Drummers tune a bass drum by turning ten of these with bare fingers. Each is fixed to the end of a steel rod and draws it tight against a washer.

Datum: the plane where it bears on the washer.
- Rod: 4.7 mm diameter, reaching 11 mm beyond the plane, chamfered 1 mm at its end.
- Washer: 9 mm outside, 5.7 mm bore.
- Pull 900 N; torque up to 1.5 N m.
- A claw beside the rod comes within 0.3 mm of the plane, up to 23 mm to each side. Fingers and handle must pass over it.
- At the lowest places the floor is 8 mm below the rod's axis. The handle is parked level there and mustn't touch it.
- Bright, with no sharp edges.
- 30,000 a year.

Fingers need span, and the floor allows little thickness. So it is a T: two arms 50 mm across, swelling from 4.6 mm at the root to 9 mm knobs, on an 11.5 mm ball. Parked level, the ball reaches 5.75 mm down, which clears the floor by more than 2 mm.

The arms' centre line stands 8.7 mm above the bearing plane, so the knobs sweep over the claw with more than 4 mm to spare. Below the ball, a neck leads to a 9 mm collar that matches the washer.

It is drop-forged from S355 with the parting through the arms, then faced and drilled. At 1.5 N m the arm's root sees about 58 MPa.

The socket is 4.8 mm wide and 11 mm deep, which leaves 0.05 mm all round for silver braze. Over the 10 mm of full diameter, 900 N puts about 6 MPa on the joint. Nickel plating follows.

The part in FreeCAD (millimetres):

```python
"""T-handle."""

import FreeCAD as App
import Part
from FreeCAD import Vector
from math import atan2, cos, pi, sin, sqrt, tan

GAP = 0.05  # for glue or braze
ROD_D = 4.7
ROD_IN = 11
HANDLE_SPAN, BALL_D, KNOB_D, ARM_D = 50, 11.5, 9, 4.6
NECK_D, COLLAR_D, COLLAR_T, BALL_Z = 7.5, 9, 2, 8.7


def handle_forging():
    # the arms lie along x, z = 0 under the collar
    ball = Part.makeSphere(BALL_D / 2, Vector(0, 0, BALL_Z))

    root = Vector(sqrt(BALL_D**2 - ARM_D**2) / 2, ARM_D / 2, BALL_Z)
    knob = Vector((HANDLE_SPAN - KNOB_D) / 2 - 0.5, KNOB_D / 2, BALL_Z)
    tip = Vector(HANDLE_SPAN / 2, 0, BALL_Z)
    slope = (knob.y - root.y) / (knob.x - root.x)

    # the knob's arc leaves the taper tangentially and ends at the tip
    normal = Vector(slope, -1, 0)
    chord = tip - knob
    centre = knob + normal * (chord.dot(chord) / (2 * chord.dot(normal)))
    radius = (tip - centre).Length
    middle = centre + ((knob + tip) * 0.5 - centre).normalize() * radius

    lines = Part.makePolygon([
        tip,
        Vector(0, 0, BALL_Z),
        Vector(0, root.y - slope * root.x, BALL_Z),  # the taper runs on into the ball
        knob,
    ])
    arc = Part.Arc(knob, middle, tip).toShape()
    arm = Part.Face(Part.Wire(lines.Edges + [arc]))
    arm = arm.revolve(Vector(0, 0, BALL_Z), Vector(1, 0, 0), 360)

    # the collar's rims are rounded in the profile
    rim_r = 0.5
    turn = atan2((COLLAR_D - NECK_D) / 2, 0.3 + 0.3)
    low_z = rim_r
    high_z = COLLAR_T - 0.3 - rim_r * tan(turn / 2)

    def on_rim(z, angle):
        return Vector(
            COLLAR_D / 2 - rim_r + rim_r * cos(angle), 0, z + rim_r * sin(angle)
        )

    low_rim = Part.Arc(on_rim(low_z, -pi / 2), on_rim(low_z, -pi / 4), on_rim(low_z, 0))
    side = Part.LineSegment(on_rim(low_z, 0), on_rim(high_z, 0))
    high_rim = Part.Arc(on_rim(high_z, 0), on_rim(high_z, turn / 2), on_rim(high_z, turn))
    neck_lines = Part.makePolygon([
        on_rim(high_z, turn),
        Vector(NECK_D / 2, 0, COLLAR_T + 0.3),
        Vector(NECK_D / 2, 0, BALL_Z - 2),
        Vector(0, 0, BALL_Z - 2),
        Vector(0, 0, 0),
        on_rim(low_z, -pi / 2),
    ])
    neck_profile = Part.Wire(
        [low_rim.toShape(), side.toShape(), high_rim.toShape()] + neck_lines.Edges
    )
    neck = Part.Face(neck_profile).revolve(Vector(0, 0, 0), Vector(0, 0, 1), 360)

    other_arm = arm.mirror(Vector(0, 0, 0), Vector(1, 0, 0))
    return ball.fuse(arm).fuse(other_arm).fuse(neck)


forging = handle_forging()
rod = Part.makeCylinder(ROD_D / 2 + GAP, ROD_IN)
handle = forging.cut(rod)

result = handle
Part.show(result)
```
